The cover closes the gear room of a micro servo, carries its output and holds it in the tray. Positions are from the body's centre, heights from the mounting face, in mm.
- The case below is 22.7 × 12.2, with a lip 0.5 high, set in by 0.5 and left out round the four case screws.
- Two 2 mm mounting screws at 28 pitch; overall length up to 36.
- Wheels at x = 0.6: up to 10.0 across, top at 4.4, hub 3.66 across to 8.95. Their 1.2 pin ends at 10.2 and needs a seat.
- Wheels at x = -5.4: 9.96 across to 2.3, and 9.7 across from 4.7 to 8.75.
- The output's 4.9 journal, over a 5.9 shoulder, needs a bearing above 9.5 that takes 60 N sideways at stall, with a rod at 10 mm on the horn. Horns turn above 11.5.
- A 60° lug on the output points to -x at neutral: radius 2.45 to 4.85, height 8.75 to 9.5, and up to 9.85 beyond radius 3.75. It must stop 98° from neutral at 0.19 N m.
- Four 1 mm tapping screws at 19.9 × 9.3 reach up to 4.9.
- 500,000 a year.

Bearing, stops, pin seat and ears all go into one ABS moulding, so no separate bracket or bush is needed.

A two-lobed tower rises only over the output and the pin, to 10.9 mm, which keeps it under the horns. The output runs in a 4.98 mm collar. With its lead-in taken off, 1.15 mm of length bears: 60 / (4.9 × 1.15) = 11 MPa, for short stalls. Two ribs, each 26° wide, meet the lug. The pin enters a 1.21 mm seat, a push fit that lets the cover go on by hand.

Walls are 1.05 mm, and about 0.9 mm in the tower and beside the largest wheel. The thinnest places are small: 0.55 mm over the pin's seat, and 0.45 mm in the rim outside the lip. Round reliefs keep 0.15 mm round the two large lower wheels. The ears are 2.4 mm thick and span 32.4 mm; a 1.4 mm slot opens each hole to the tip.

Behind a lead-in, the pilot holes taper from 0.85 mm for the 1 mm screws. The gate sits in a dimple 0.15 mm deep on the tower.

The model, in build123d:

```python
"""Top cover. The mounting face lies at z = 15.9."""

import math
from collections import namedtuple
from build123d import *

CASE_L, CASE_W, CASE_R = 22.7, 12.2, 0.7
EDGE_R = 0.3
WALL, TOWER_WALL = 1.05, 0.9
DRAFT = 0.5
ROUND_DRAFT = 0.6
UPPER_SEAM_Z = 15.9
TOP_Z = 22.5
TOWER_Z = 26.8
CEILING_Z = TOP_Z - WALL
ROOF_Z = TOWER_Z - TOWER_WALL
TOWER_R, LOBE_R = 5.9, 2.9
EAR_SPAN, EAR_W, EAR_T, EAR_R = 32.4, 12.0, 2.4, 0.6
EAR_PITCH, EAR_HOLE_D, EAR_SLOT_W = 28.0, 2.4, 1.4
LIP_INSET, LIP_H = 0.5, 0.5  # stepped lip of the case below
FIT, END_FLOAT = 0.05, 0.15  # play a side at lips and pockets, and play along the axes
LEAD_IN = 0.2  # chamfer at the mouths of seats
MARK_DEPTH = 0.06
FIELD_X, FIELD_L, FIELD_W = 7.0, 5.8, 8.6  # label field on the flat top
GATE_X, DIMPLE_D, DIMPLE_DEPTH, GATE_D = -1.6, 1.3, 0.15, 0.7
SCREW_PITCH_X, SCREW_PITCH_Y = 19.9, 9.3
SCREW_LEAD = 0.35
SCREW_CLEAR_D, SCREW_PILOT_D = 1.15, 0.85
CORE_PIN_TAPER = 0.06  # on the radius
COLUMN_R = 1.45
Stage = namedtuple("Stage", "pinion wheel module angle centres shift pinion_tip_d wheel_tip_d backlash")
CENTRES = 6.0
STAGES = [
    Stage(9, 47, 0.2, 20, 5.6, 0.5, 2.36, 9.6, 0.05),
    Stage(7, 28, 0.35, 28, CENTRES, 0.55, 3.38, 9.96, 0.05),
    Stage(7, 27, 0.35, 27, CENTRES, 0.55, 3.4, 10.0, 0.03),
    Stage(8, 26, 0.35, 28, CENTRES, 0.35, 3.66, 9.7, 0.02),
]
WHEEL_ROOM = 0.15
OUTPUT_X = -5.4
PIN_X = OUTPUT_X + CENTRES
GEAR_Z = [16.1, 17.3, 18.55, 20.6]  # undersides of gears 1, 2, 3 and the output gear; with all end float taken up the wheels stay 0.15 apart
FACE_W = [0.9, 0.9, 1.75, 4.05]
RELIEF_D = 9.9  # in the ceiling over gear 3
PIN_D = 1.2
PIN_PLAY = 0.01
PIN_L, PIN_Z, PIN_BOSS_D, PIN_SEAT_Z = 12.0, 14.1, 2.8, 24.9
JOURNAL_D, JOURNAL_PLAY = 4.9, 0.08
BEARING_D = JOURNAL_D + JOURNAL_PLAY
COLLAR_D, COLLAR_Z = 7.3, 25.45
THRUST_D = 5.9
TRAVEL, OVERTRAVEL = 90, 8  # each way: the controller's range, and on to the stops
LUG_GAP, LUG_ANGLE, STOP_ANGLE = 0.1, 60, 26  # side room and width of the stop lug, and width of a stop rib
STOP_Z = GEAR_Z[3] + FACE_W[3] + END_FLOAT  # underside of the ribs; the lug meets one on 1.5 mm2, with 32 MPa at stall
UP = (Align.CENTER, Align.CENTER, Align.MIN)
DOWN = (Align.CENTER, Align.CENTER, Align.MAX)
ROUND_SLOPE = math.tan(math.radians(ROUND_DRAFT))
SCREW_PLACES = [(i * SCREW_PITCH_X / 2, j * SCREW_PITCH_Y / 2) for i in (-1, 1) for j in (-1, 1)]
EJECTOR_MARKS = [(7.7, 2.5, CEILING_Z, 2.4), (1.0, 4.0, CEILING_Z + MARK_DEPTH, 1.6), (OUTPUT_X, 4.35, ROOF_Z, 1.0), (13.3, 3.6, UPPER_SEAM_Z, 1.6), (-13.3, 3.6, UPPER_SEAM_Z, 1.6)]


def level(z):
    return Plane.XY.offset(z)


def case_outline(z, inset=0.0):
    with BuildSketch(level(z)) as outline:
        RectangleRounded(CASE_L - 2 * inset, CASE_W - 2 * inset, CASE_R - inset)
    return outline.sketch


def room_outline(z, inset=WALL, column=COLUMN_R):
    """The inside of the walls, less the four screw columns."""
    with BuildSketch(level(z)) as inside:
        Rectangle(CASE_L - 2 * inset, CASE_W - 2 * inset)
        with GridLocations(SCREW_PITCH_X + 2 * column, SCREW_PITCH_Y + 2 * column, 2, 2):
            RectangleRounded(4 * column, 4 * column, column, mode=Mode.SUBTRACT)
    return inside.sketch


def tower_outline(z, inset=0.0):
    with BuildSketch(level(z)) as tower:
        with Locations((OUTPUT_X, 0)):
            Circle(TOWER_R - inset)
        with Locations((PIN_X, 0)):
            Circle(LOBE_R - inset)
        fillet([v for v in tower.vertices() if abs(v.Y) > 0.5], EDGE_R + 0.1)
    return tower.sketch


def sector(z, x, inner, outer, start, sweep):
    with BuildSketch(level(z)) as ring:
        with BuildLine():
            arcs = [CenterArc((x, 0), r, start, sweep) for r in (inner, outer)]
            for end in (0, 1):
                Line(arcs[0] @ end, arcs[1] @ end)
        make_face()
    return ring.sketch


def tip_radius(stage, wheel):
    return (stage.wheel_tip_d if wheel else stage.pinion_tip_d) / 2


def room(seam_z, floor_z):
    """The hollow of a case piece, drafted from its open side."""
    with BuildPart() as hollow:
        extrude(room_outline(seam_z), floor_z - seam_z)
        draft(hollow.faces() - hollow.faces().filter_by(Plane.XY), level(seam_z), math.copysign(DRAFT, floor_z - seam_z))
    return hollow.part


with BuildPart() as cover:
    extrude(case_outline(UPPER_SEAM_Z), TOP_Z - UPPER_SEAM_Z, taper=DRAFT)
    fillet(cover.edges().group_by(Axis.Z)[-1], EDGE_R)
    extrude(tower_outline(CEILING_Z), TOWER_Z - CEILING_Z, taper=ROUND_DRAFT)
    fillet(cover.edges().group_by(Axis.Z)[-1], EDGE_R)

    # Ears: standard micro servo mounting, two slotted holes at 28 pitch
    with BuildPart():
        with BuildSketch(level(UPPER_SEAM_Z)):
            RectangleRounded(EAR_SPAN, EAR_W, EAR_R)
            with GridLocations(EAR_PITCH, 0, 2, 1):
                Circle(EAR_HOLE_D / 2, mode=Mode.SUBTRACT)
            with GridLocations(EAR_SPAN, 0, 2, 1):
                Rectangle(EAR_SPAN - EAR_PITCH, EAR_SLOT_W, mode=Mode.SUBTRACT)
        ears = extrude(amount=EAR_T, taper=DRAFT)
        fillet(ears.edges().group_by(Axis.Z)[-1], EDGE_R)

    # Gear room, rebate for the lip, and reliefs for the wheels
    add(room(UPPER_SEAM_Z, CEILING_Z), mode=Mode.SUBTRACT)
    extrude(tower_outline(CEILING_Z, TOWER_WALL), ROOF_Z - CEILING_Z, taper=ROUND_DRAFT, mode=Mode.SUBTRACT)
    extrude(room_outline(UPPER_SEAM_Z, LIP_INSET - FIT), LIP_H + END_FLOAT, mode=Mode.SUBTRACT)
    with BuildSketch(level(UPPER_SEAM_Z)):
        with Locations((OUTPUT_X, 0)):
            Circle(TOWER_R - TOWER_WALL + (CEILING_Z - UPPER_SEAM_Z) * ROUND_SLOPE)
    extrude(amount=CEILING_Z - UPPER_SEAM_Z, taper=ROUND_DRAFT, mode=Mode.SUBTRACT)
    for k, x in ((1, OUTPUT_X), (2, PIN_X)):
        depth = GEAR_Z[k + 1] - UPPER_SEAM_Z
        with BuildSketch(level(UPPER_SEAM_Z)):
            with Locations((x, 0)):
                Circle(tip_radius(STAGES[k], True) + WHEEL_ROOM + depth * ROUND_SLOPE)
        extrude(amount=depth, taper=ROUND_DRAFT, mode=Mode.SUBTRACT)
    with Locations((PIN_X, 0, CEILING_Z)):
        Cylinder(RELIEF_D / 2, MARK_DEPTH, align=UP, mode=Mode.SUBTRACT)

    # Output bearing, and a stop rib on either side of it
    with Locations((OUTPUT_X, 0, COLLAR_Z)):
        Cylinder(COLLAR_D / 2, ROOF_Z - COLLAR_Z, align=UP)
        Cylinder(BEARING_D / 2, TOWER_Z - COLLAR_Z, align=UP, mode=Mode.SUBTRACT)
        Cone(BEARING_D / 2 + LEAD_IN, BEARING_D / 2, LEAD_IN, align=UP, mode=Mode.SUBTRACT)
    stop = 180 - TRAVEL - OVERTRAVEL - LUG_ANGLE / 2
    for start in (stop - STOP_ANGLE, -stop):
        extrude(sector(STOP_Z, OUTPUT_X, THRUST_D / 2 + LUG_GAP, TOWER_R - TOWER_WALL / 2, start, STOP_ANGLE), ROOF_Z - STOP_Z, dir=(0, 0, 1))

    # Seat for the top of the gear pin
    with Locations((PIN_X, 0, COLLAR_Z)):
        Cylinder(LOBE_R - TOWER_WALL / 3, ROOF_Z - COLLAR_Z, align=UP)
    with Locations((PIN_X, 0, PIN_SEAT_Z)):
        Cylinder(PIN_BOSS_D / 2, COLLAR_Z - PIN_SEAT_Z, align=UP)
        Cylinder((PIN_D + PIN_PLAY) / 2, PIN_Z + PIN_L + END_FLOAT - PIN_SEAT_Z, align=UP, mode=Mode.SUBTRACT)
        Cone(PIN_D / 2 + LEAD_IN, PIN_D / 2, LEAD_IN, align=UP, mode=Mode.SUBTRACT)

    # Pilot holes for the case screws
    with Locations(*[(x, y, UPPER_SEAM_Z) for x, y in SCREW_PLACES]):
        Cone(SCREW_PILOT_D / 2, SCREW_PILOT_D / 2 - CORE_PIN_TAPER, TOP_Z - TOWER_WALL - UPPER_SEAM_Z, align=UP, mode=Mode.SUBTRACT)
        Cone(SCREW_CLEAR_D / 2, SCREW_PILOT_D / 2 - CORE_PIN_TAPER, SCREW_LEAD, align=UP, mode=Mode.SUBTRACT)

    # Label field, gate dimple and ejector marks
    with Locations((FIELD_X, 0, TOP_Z)):
        Box(FIELD_L, FIELD_W, MARK_DEPTH, align=DOWN, mode=Mode.SUBTRACT)
    with BuildSketch(level(TOWER_Z)):
        with Locations((GATE_X, 0)):
            Circle(DIMPLE_D / 2)
            Circle(GATE_D / 2, mode=Mode.SUBTRACT)
    extrude(amount=-DIMPLE_DEPTH, mode=Mode.SUBTRACT)
    for x, y, z, d in EJECTOR_MARKS:
        with Locations((x, y, z), (x, -y, z)):
            Cylinder(d / 2, MARK_DEPTH, align=UP, mode=Mode.SUBTRACT)

result = cover.part
```
